The amplifier lead of our guitar plugs into a socket in the body's edge. I need the plate that carries the socket there, 3,000 a year.

The wooden edge is flat over a height of 32 mm and runs on well past the socket at both sides. The socket hangs in a 22.5 mm bore, centred on that flat. It has a 3/8-32 threaded neck, 9.525 mm across and 6.35 mm long. A 0.5 mm lock washer goes behind the plate; a 0.5 mm washer, 15 mm across, and a 2.4 mm nut, 12.7 mm across flats, go in front. Fitters use a socket spanner.

Leads are plugged in, tugged and pulled out daily, and hands touch the plate.

Daily tugging falls on the plate, so it is 2 mm mild steel, chromed against sweat. The thickness also suits the neck: two washers, plate and nut stack to 5.4 mm of its 6.35 mm.

It is 42 x 27 mm with round ends. The width covers the bore by 2.25 mm above and below and stays on the 32 mm flat. A 9.7 mm hole takes the neck.

Two 2.2 mm pan-head screws, in 2.8 mm holes, sit 16.5 mm either side of the centre. That is 5.25 mm outside the bore's edge, in sound wood, and leaves almost 7 mm between the screw heads and the washer for the spanner. A flat outline with three plain holes is a laser job and needs no die. The laser leaves the front rim square and sharp, though, and it stands 2 mm proud of the wood where hands touch it. So it is rounded by 0.3 mm, by tumbling, before the plate is chromed. The same tumbling takes the burrs off the back and the holes.

The part in OpenSCAD (millimetres):

```openscad
// Jack plate.

$fn = 96;

PAN_SCREW = [2.2, 13, 2.8, 1.6, 11.5];
PANEL_HOLE = 9.7;
JACK_PLATE_L = 42;
JACK_HOLES = [[16.5, 0], [-16.5, 0]];
JACK_PLATE_W = 27;
JACK_PLATE_T = 2;
JACK_RIM_R = 0.3;  // tumbled before chroming, as hands touch the rim

eps = 0.01;

// Disc with its top edge rounded
module rounded_disc(d, t, r) {
    rotate_extrude()
        polygon(concat(
            [[0, 0], [d / 2, 0]],
            [for (a = [0 : 7.5 : 90])
                [d / 2 - r + r * cos(a), t - r + r * sin(a)]],
            [[0, t]]
        ));
}

module through_hole(d) {
    translate([0, 0, -eps])
        cylinder(d = d, h = JACK_PLATE_T + 2 * eps);
}

difference() {
    hull()
        for (side = [-1, 1])
            translate([side * (JACK_PLATE_L - JACK_PLATE_W) / 2, 0, 0])
                rounded_disc(JACK_PLATE_W, JACK_PLATE_T, JACK_RIM_R);

    through_hole(PANEL_HOLE);  // 3/8-32 jack bushing

    for (p = JACK_HOLES)
        translate(p)
            through_hole(PAN_SCREW[2]);
}
```
